A door latch is screwed to the edge of a hollow sheet-metal door. The sheet is only 1.52 mm thick, so the screws need something solid behind it.

Datum: the latch lever's pivot axis, on the door's edge; u toward the cabinet, v up (mm).

- Three M5 × 16 screws at (u, v) = (−24, 33), (−24, −25) and (8, −25). Their tips reach 8 past the sheet's inner face.
- Free space inside the door: u from −33.5 to 15.5, and at least 40 deep.
- The latch's own base covers v from −36 to 44.
- Worst load: a door slammed with the lever down pulls one screw with about 850 N.
- The screws are undone for service from outside, with no access behind.
- It joins the steel sheet for good before the door is painted.
- 300 a year.

With no access from behind, the threads must be in the piece itself. It is a plain plate of S235, which welds to the door's sheet and can be painted with it.

The plate is sawn from flat bar, 44.45 × 6.35 mm. In the 49 mm space that leaves a little over 2 mm on either side, enough to clear the inside radius of the sheet's bend. It is cut 80 mm long, so it backs the whole height of the latch's base and spreads the pull over the sheet.

A screw has 6.35 mm of thread in it, more than its own diameter. The 850 N then gives 850 / (π × 5 × 6.35) = 9 MPa round the thread. The screw's tip comes through by about 1.6 mm, so every thread of the plate is used. Three tapped holes are the only machining.

The part in OpenSCAD (millimetres):

```openscad
// Latch backing.

$fn = 96;

T_BAR = 6.35;
BACKING = [44.45, 70];
DOOR_FRONT = -75;
DOOR_BACK = -23;
DOOR_MID = (DOOR_FRONT + DOOR_BACK) / 2;
PIVOT_Y = -40;
PIVOT_Z = -4;
LATCH_BASE = [54, 80, 12];
LATCH_SCREWS = [[-24, 33], [-24, -25], [8, -25]];

// Through holes along z.
module drill(places, d) {
    for (p = places)
        translate(p) cylinder(d = d, h = 200, center = true);
}

difference() {
    translate([DOOR_MID - PIVOT_Y, -PIVOT_Z, -T_BAR / 2])
        cube([BACKING[0], LATCH_BASE[1], T_BAR], center = true);
    drill(LATCH_SCREWS, 5);
}
```
